At the end of each drone arm this part joins tube and motor, and houses the speed controller; 1600 a year. Take the crossing of the tube's and rotor's axes as datum. The 25 mm tube ends 28.5 mm inboard, with a 3.1 mm cross hole for a dowel at 34.5 mm, and brings three wires inside it.

The motor's foot lies 14.5 mm above the datum, with four M3 on a 25 mm circle at 45 degrees, 10 mm clear in the middle, and a 5.3 x 11.6 mm plug pointing down 17 mm outboard. The controller is a 53 mm round board, cut straight 23 mm inboard and notched 11 mm wide around four M3 cover screws at radius 27 on the diagonals. Its cover closes 13 mm below the datum. Thrust is 25 N and torque up to 0.62 N m, in rain and dust, and the board gives off heat.

A cup open at the bottom serves both jobs: the motor screws to its deck, and the controller goes in from below with its cover. It is 62 mm across with 1.5 mm walls and a 2.5 mm deck. Four bosses in the wall take the cover's threads where the board is notched. The plug passes a 15 x 6 mm slot, and eight slots in the sides let air past the board. These slots, each 3 x 13 mm, and the openings in the deck also let in rain and dust, and nothing in this part keeps them off the board. A bare board won't do, so its designer is asked for a coat of lacquer on both sides, about 0.05 mm thick, with only its contacts and screw threads masked. The three wires are soldered on later, outside the cup. Their joints are then lacquered too, on both sides of the board, before it is screwed to its cover, which leaves only 3 mm beneath it. The cup has room for these coats as it is.

Toward the arm the cup runs into a barrel bored 25.1 mm, 35 mm deep. A 2 mm slit and two M3 screws close it on the tube. The dowel hole, 2.98 mm, sets the rotor upright and stops it from twisting round the tube. A 20 mm throat lets the wires through.

It is milled from 6061 and anodised. A casting tool would have only 1600 parts a year to repay it, and the bore, slit and threads would still need machining.

The model, in build123d:

```python
"""Motor mount."""

import math
from build123d import *

def sin(angle):
    return math.sin(math.radians(angle))


def cos(angle):
    return math.cos(math.radians(angle))


def tan(angle):
    return math.tan(math.radians(angle))


def swung(x, y, angle):
    """A point turned anticlockwise about the origin."""
    return x * cos(angle) - y * sin(angle), x * sin(angle) + y * cos(angle)


M3 = 3
M3_CORE = 2.5
M3_CLEAR = 3.4
THREAD_DEPTH, RUN_ON = 6, 1.5  # blind threads, and the drill beyond them
DOWEL_PRESS = 2.98
LEAD_IN = 0.5
TUBE_PLAY = 0.1
ROOT_W = 32
ARM_D, BARREL_D = 25, 28.5
THROAT_D = 20
LUG_W, LUG_L, LUG_PITCH, LUG_BELOW, KEEL = 13, 8, 15, 20.5, 14.5
LUG_BLEND = 6.2
CLAMP_Z, CLAMP_SEAT_Y, CLAMP_SEAT_D, SLIT_W, SLIT_L = -16.5, 5.5, 6, 2, 26
DOWEL_FROM_END = 6.5
CUP_D, CUP_TOP, CUP_BELOW, CUP_EDGE, CUP_EDGE_ARC = 62, 14.5, 13, 2, 135
CUP_WALL, DECK_T, CUP_BACK, CUP_CORNER = 1.5, 2.5, -25, 3.2
NECK_W, NECK_X, NECK_STEP, NECK_BLEND = 30, -32, -26, 6.2
MOUNT_END, MOUNT_FLOOR = -63, -28
LID_BOSS_D, LID_SCREWS = 7, [swung(27, 0, 45 + 90 * k) for k in range(4)]
VENT_XS, VENT_W, VENT_L, VENT_Z = (-9, -4, 4, 9), 3, 13, -1  # open to rain, so the board needs its lacquer
LEAD_SLOT_X, LEAD_SLOT_W, LEAD_SLOT_L = 17, 6, 15  # the motor's plug
MOTOR_SCREWS = [swung(25 / 2, 0, 45 + 90 * k) for k in range(4)]  # standard foot: four M3 on a 25 circle
MOTOR_CLEAR_D = 10
UP, DOWN = (0, 0, 1), (0, 0, -1)


def hollow(at, along, section):
    """A round hole of (radius, depth) corners."""
    plane = Plane(at, z_dir=along)
    points = [(0, section[0][1]), *section] + ([(0, section[-1][1])] if section[-1][0] else [])
    face = Face(Wire.make_polygon([plane.from_local_coords((r, 0, depth)) for r, depth in points]))
    revolve(face, Axis(at, along), mode=Mode.SUBTRACT)


def drilled(at, along, d, depth):
    hollow(at, along, [(d / 2, 0), (d / 2, depth)])


def seat(at, along, d, depth, lead=LEAD_IN):
    """A flat-bottomed or through bore with a lead-in."""
    hollow(at, along, [(d / 2 + lead, 0), (d / 2, lead), (d / 2, depth)])


def tapped(at, along, depth=THREAD_DEPTH):
    """A blind M3 thread."""
    end = depth + RUN_ON
    hollow(at, along, [(M3 / 2, 0), (M3 / 2, depth), (M3_CORE / 2, depth), (M3_CORE / 2, end), (0, end + M3_CORE / 2 / tan(70))])


def half_section(points):
    """The face that a round piece is revolved from: (radius, z) corners."""
    with BuildSketch(Plane.XZ) as sketch:
        Polygon(*points, align=None)
    return sketch.sketch


def vertices_near(sketch, *points):
    return [sketch.vertices().sort_by_distance((*point, 0))[0] for point in points]


def barrel_outline():
    """Section of a tube clamp: the barrel with the rib that its lugs are cut from."""
    with BuildSketch() as sketch:
        Circle(BARREL_D / 2)
        Rectangle(LUG_W, LUG_BELOW, align=(Align.CENTER, Align.MAX))
        fillet(vertices_near(sketch, (LUG_W / 2, -BARREL_D / 2), (-LUG_W / 2, -BARREL_D / 2)), LUG_BLEND)
    return sketch.sketch


def lug_places(mouth, inward):
    return [mouth + inward * (LUG_L / 2 + k * LUG_PITCH) for k in range(2)]


def tube_clamp(mouth, root, floor):
    """Adds a slit barrel with two screw lugs from x = root to x = mouth, bored down to x = floor and reamed for the tube's dowel."""
    inward = math.copysign(1, root - mouth)
    extrude(Plane.YZ.offset(mouth) * barrel_outline(), abs(root - mouth), dir=(inward, 0, 0))
    first, second = lug_places(mouth, inward)
    for a, b in ((first + inward * LUG_L / 2, second - inward * LUG_L / 2), (second + inward * LUG_L / 2, root)):
        with Locations(((a + b) / 2, 0, -KEEL)):
            Box(abs(b - a), BARREL_D, LUG_L, align=(Align.CENTER, Align.CENTER, Align.MAX), mode=Mode.SUBTRACT)
    seat((mouth, 0, 0), (inward, 0, 0), ARM_D + TUBE_PLAY, abs(floor - mouth))
    with BuildSketch(Plane((mouth, 0, 0))) as slit:
        SlotOverall(2 * SLIT_L, SLIT_W)
    extrude(slit.sketch, -LUG_BELOW, mode=Mode.SUBTRACT)
    for x in (first, second):
        hollow((x, CLAMP_SEAT_Y, CLAMP_Z), (0, -1, 0), [(CLAMP_SEAT_D / 2, -LUG_W), (CLAMP_SEAT_D / 2, 0), (M3_CLEAR / 2, 0), (M3_CLEAR / 2, CLAMP_SEAT_Y),
                                                       (M3 / 2, CLAMP_SEAT_Y), (M3 / 2, 2 * LUG_W)])
    drilled((floor - inward * DOWEL_FROM_END, ROOT_W / 2, 0), (0, -1, 0), DOWEL_PRESS, ROOT_W)


def cup_outline():
    with BuildSketch() as sketch:
        Circle(CUP_D / 2)
        with Locations((NECK_X, 0)):
            Rectangle(-NECK_X, NECK_W, align=(Align.MIN, Align.CENTER))
        root = -math.sqrt(CUP_D**2 - NECK_W**2) / 2
        fillet(vertices_near(sketch, (root, NECK_W / 2), (root, -NECK_W / 2)), NECK_BLEND)
    return sketch.sketch


def cup_room():
    """The speed controller's pocket, with four screw bosses in its wall."""
    with BuildSketch() as sketch:
        Circle(CUP_D / 2 - CUP_WALL - CUP_CORNER)
        with Locations((CUP_BACK + CUP_CORNER, 0)):
            Rectangle(CUP_D, CUP_D, align=(Align.MAX, Align.CENTER), mode=Mode.SUBTRACT)
        with Locations(*LID_SCREWS):
            Circle(LID_BOSS_D / 2 + CUP_CORNER, mode=Mode.SUBTRACT)
        offset(amount=CUP_CORNER)
    return sketch.sketch


rim = CUP_D / 2
with BuildPart() as mount:
    extrude(Plane.XY.offset(-KEEL) * cup_outline(), KEEL + CUP_TOP)
    with Locations((NECK_STEP, 0, -CUP_BELOW)):
        Box(CUP_D, 2 * CUP_D, KEEL, align=(Align.MIN, Align.CENTER, Align.MAX), mode=Mode.SUBTRACT)
    # shoulder bevel, running out toward the neck
    bevel = half_section([(rim - CUP_EDGE - 1, CUP_TOP + 1), (rim + 1, CUP_TOP - CUP_EDGE - 1), (rim + 1, CUP_TOP + 1)])
    revolve(Rot(0, 0, -CUP_EDGE_ARC) * bevel, Axis.Z, 2 * CUP_EDGE_ARC, mode=Mode.SUBTRACT)
    for side in (1, -1):
        hollow((*swung(rim + 1, 0, side * CUP_EDGE_ARC), CUP_TOP + 1), DOWN, [(CUP_EDGE + 2, 0), (0, CUP_EDGE + 2)])
    extrude(Plane.XY.offset(CUP_TOP - DECK_T) * cup_room(), -CUP_D, mode=Mode.SUBTRACT)
    tube_clamp(MOUNT_END, NECK_X, MOUNT_FLOOR)
    drilled((MOUNT_FLOOR, 0, 0), (1, 0, 0), THROAT_D, LUG_L)
    with BuildSketch(Plane.XY.offset(CUP_TOP)):
        Circle(MOTOR_CLEAR_D / 2)
        with Locations(*MOTOR_SCREWS):
            Circle(M3_CLEAR / 2)
        with Locations((LEAD_SLOT_X, 0)):
            SlotOverall(LEAD_SLOT_L, LEAD_SLOT_W, rotation=90)
    extrude(amount=-DECK_T, mode=Mode.SUBTRACT)
    with BuildSketch(Plane.XZ):
        with Locations(*[(x, VENT_Z) for x in VENT_XS]):
            SlotOverall(VENT_L, VENT_W, rotation=90)
    extrude(amount=CUP_D, both=True, mode=Mode.SUBTRACT)
    for x, y in LID_SCREWS:
        tapped((x, y, -CUP_BELOW), UP, THREAD_DEPTH + 2)

result = mount.part
```
